Along the front and the rear of an industrial washer, a rail ties the post tops together, backs the upper edge of the cladding and steadies the sheet rim above. We need 24 a year.

Datum: the post tops, at the posts' outer face and the middle of the frame's 3600 mm length.

- Five posts, 70 mm square, have their centres at x = -1765, -755, 255, 1360 and 1765 on the front, and at the same x on the rear.
- The rim's underside lies 60 mm above the post tops.
- Panels of 1.5 mm sheet reach 22 mm above the post tops and must be flush with the posts. The rim's lower fold stands 3 mm outside the posts' face, so the panels slip in behind it.
- Three cross rails butt against the inner face.

Allow for a person on the platform leaning on the rim with 1 kN. Water and detergent drip here daily.

The rail fills the 60 mm between post tops and rim, so a 60 x 60 mm tube bears on both without packing. Its outer face is set 1.5 mm behind the posts, the thickness of a panel. The panel's top then lies against the rail and flush with the posts, in a slot 4.5 mm wide behind the rim's fold.

The ends follow the same rule: at 3597 mm the rail stops 1.5 mm short of the posts' faces on both sides.

The longest span between post centres is 1105 mm. A 1 kN lean in its middle gives 0.28 kN m, or about 33 MPa with a 2 mm wall.

It is one length of stainless 304 tube, sawn square, because the place is wet and 24 a year pays for no tooling. Running it through in one piece lines up all five posts. There is a 6 mm hole in the underside at mid-length.

CAD program (CadQuery, mm):

```python
"""Long top rail. The origin is the tube's middle, 30 mm above the post tops and 31.5 mm in from the posts' outer face."""

import cadquery as cq

LENGTH = 3650
OVERHANG = 25
BODY_X = LENGTH / 2 - OVERHANG
SKIN = 1.5  # cladding and lids
TOP_RAIL = (60, 60, 2)
TUBE_CORNER = 1.5  # outer corner radius, in walls
TOP_RAIL_X = BODY_X - SKIN - TOP_RAIL[0] / 2
VENT_HOLE = 6  # drains the tube, whose ends stay open


def tube(section, length):
    """Rectangular tube along x, about the origin."""
    wide, high, wall = section
    outer = cq.Workplane("XY").box(length, wide, high).edges("|X").fillet(TUBE_CORNER * wall)
    inner = (
        cq.Workplane("XY")
        .box(length, wide - 2 * wall, high - 2 * wall)
        .edges("|X")
        .fillet((TUBE_CORNER - 1) * wall)
    )
    return outer.cut(inner)


def vent(section):
    return cq.Workplane("XY").circle(VENT_HOLE / 2).extrude(-section[1])


section = TOP_RAIL
length = 2 * TOP_RAIL_X + TOP_RAIL[0]

result = tube(section, length).cut(vent(section))
```
